An electric elbow joint has a gear that its load can drive backwards, so a dry friction piece must hold the motor's rotor when the supply is cut. It has to resist 0.027 N m but take no more than 0.045 N m from the motor at 1000 rpm. The rotor's stainless end face, at 0, offers a ring from 12.4 to 16.4 mm diameter; inside it lies a ball bearing, flush, that must not be touched. The piece sits on the slow output shaft's 8 mm stem with a flat that leaves 7.6 mm, and follows the face as it wears. A wave spring of 12 x 16 mm, 2.2 mm high when free, presses it with 17 N when squeezed to 1 mm, and rests on a ring 2.2 mm from the face. The space is dry, 17 mm across: the rotor's rim stands 2.8 mm past the face and turns round the piece. 200 a year.

With 17 N available, the friction radius settles the torque. A rubbing ring from 12.6 to 16.4 mm has a mean radius of 7.25 mm, so a friction of 0.3 gives 0.037 N m, and even 0.25 still gives 0.031. Phenolic laminate runs dry on steel, and the pressure is only 0.2 MPa.

The washer is turned, and its D-shaped bore is milled. That bore has 0.15 mm of play on the stem and its flat: it can't turn, yet it slides forward as it wears. Inside 12.6 mm the face is cut back by 0.2 mm to clear the bearing, so it can wear by 0.2 mm before it touches, though the spring's push falls as it does, by 14 N a mm. At 0.2 mm the 14.2 N left give only 0.026 N m at a friction of 0.25, short of the 0.027 needed. So the washer must be renewed at 0.1 mm of wear, where 15.6 N still give 0.028.

The body is 1.2 mm thick, which leaves the spring its 1 mm. Its 16.4 mm diameter stays 0.3 mm clear of the turning rim all round, or 0.2 mm with the bore's play to one side. A boss of 11.6 mm, 0.6 mm high, centres the spring and stays 0.4 mm clear of the ring behind.

The part in build123d (millimetres):

```python
"""Drag washer. Slides on the stem's flat and rubs dry on the rotor shaft, on the side away from the gear's grease, so that no load drives the elbow back."""

from build123d import *

ROTOR_BEARING = (8, 12, 3.5)
STEM_FLAT = 7.6
DRAG_D, DRAG_FACE_BORE, DRAG_T, DRAG_RELIEF, DRAG_BOSS_D, DRAG_BOSS_H, DRAG_PLAY = 16.4, 12.6, 1.2, 0.2, 11.6, 0.6, 0.15  # friction washer on the rotor's hub


def half_section(*corners):
    """Sketch of a turned piece from corners (diameter, z); a third figure chamfers that corner, or rounds it if negative."""
    spots = [Vector(c[0] / 2, c[1]) for c in corners]
    points = []
    for k, corner in enumerate(corners):
        ways = [(spots[n % len(spots)] - spots[k]).normalized() for n in (k - 1, k + 1)]
        points += [spots[k] + way * corner[2] for way in ways] if corner[2:] and corner[2] > 0 else [spots[k]]
    with BuildSketch() as section:
        with BuildLine():
            Polyline(*points, close=True)
        make_face()
        for spot, corner in zip(spots, corners):
            if corner[2:] and corner[2] < 0:
                fillet(section.vertices().sort_by_distance(spot)[0], -corner[2])
    return Plane.XZ * section.sketch


def d_section(d, flat):
    """A round with one flat, on its +x side."""
    with BuildSketch() as section:
        Circle(d / 2)
        with Locations((flat - d / 2, 0)):
            Rectangle(d, d, align=(Align.MIN, Align.CENTER), mode=Mode.SUBTRACT)
    return section.sketch


def drag_section(bore=ROTOR_BEARING[0] - 2):
    """z = 0 is the rubbing face; the relief clears the bearing, and the boss centres the spring."""
    end = -DRAG_T - DRAG_BOSS_H
    return half_section((DRAG_FACE_BORE, 0), (DRAG_D, 0), (DRAG_D, -DRAG_T), (DRAG_BOSS_D, -DRAG_T), (DRAG_BOSS_D, end, 0.2), (bore, end), (bore, -DRAG_RELIEF), (DRAG_FACE_BORE, -DRAG_RELIEF))


def drag_bore():
    return d_section(ROTOR_BEARING[0] + DRAG_PLAY, STEM_FLAT + DRAG_PLAY)


with BuildPart() as washer:
    revolve(drag_section(), axis=Axis.Z)
    extrude(drag_bore(), amount=DRAG_T + DRAG_BOSS_H, both=True, mode=Mode.SUBTRACT)

result = washer.part
```
